Each jaw of a bag gripper swings on one shaft, driven by an air cylinder through a crank. Please design the shaft. Two per gripper makes 240 a year.

From its middle: ball bearings of 25 mm bore and 15 mm width sit at ±223 to ±238 mm, and must be located inward by the shaft. Outside them, at ±245 to ±265 mm, clamp rings of 25 mm bore hold the jaw's two levers. The crank's hub is centred at −80 mm. It is 38.1 mm long with a 31.8 mm bore, and has a keyway for a square-ended key of 10 × 8 × 36 mm.

The cylinder pushes with up to 2.1 kN on an 80 mm crank. The jaw swings through 61° and back for every bag. Fertiliser dust settles on everything.

Bending by the crank decides the middle. With 2.1 kN at 150 mm from one bearing and 310 mm from the other, the moment is 213 N m. Bright bar of 31.75 mm fits the crank as it comes. Counting only the 26.75 mm circle below the keyseat, the bending stress is 113 MPa. With the crank's whole torque added it comes to 137 MPa, which C45 carries.

Only the ends are turned, to 24.98 mm from ±223 mm outward. The step locates the bearings. If one lever took the whole 168 N m, the end would see 55 MPa in shear. The shaft is 534 mm long, so it passes each clamp ring by 2 mm.

The keyseat is 46 mm long with round ends, which leaves 36 mm straight for the key. It is 5 mm deep at the crown and 4.2 mm at its sides, so the key bears with 10.6 kN / (36 × 4.2) = 70 MPa. Zinc plating keeps off rust.

The model, in OpenSCAD:

```openscad
// Jaw shaft.

$fn = 96;

LEAD_IN = 0.5;
KEYSEAT_DEPTH = 5;
JAW_BEARING = [25, 52, 15];
PROFILE = [40, 80];
PROFILE_V = 203;
HANGER_V = PROFILE_V + PROFILE[0] / 2;
SHAFT_D = 31.75;
LEVER_V = 245;
KEY = [10, 8, 36];
KEYSEAT_L = 46;
SHAFT_JOURNAL = JAW_BEARING[0] - 0.02;
LEVER_CLAMP = [50, 20];
CYLINDER_V = 80;

SHAFT_END = LEVER_V + LEVER_CLAMP[1] + 2;

module slot(length, width) {
    hull()
        for (side = [-1, 1])
            translate([side * (length - width) / 2, 0])
                circle(d = width);
}

// Along z, with the seat of the crank's key toward +x.
module jaw_shaft() {
    difference() {
        rotate_extrude()
            polygon([
                [0, -SHAFT_END],
                [SHAFT_JOURNAL / 2 - LEAD_IN, -SHAFT_END],
                [SHAFT_JOURNAL / 2, -SHAFT_END + LEAD_IN],
                [SHAFT_JOURNAL / 2, -HANGER_V],
                [SHAFT_D / 2, -HANGER_V],  // bright drawn bar
                [SHAFT_D / 2, HANGER_V],
                [SHAFT_JOURNAL / 2, HANGER_V],
                [SHAFT_JOURNAL / 2, SHAFT_END - LEAD_IN],
                [SHAFT_JOURNAL / 2 - LEAD_IN, SHAFT_END],
                [0, SHAFT_END]
            ]);
        translate([SHAFT_D / 2 - KEYSEAT_DEPTH, 0, -CYLINDER_V])
            rotate([0, 90, 0])
                linear_extrude(KEY[1])
                    slot(KEYSEAT_L, KEY[0]);
    }
}

jaw_shaft();
```
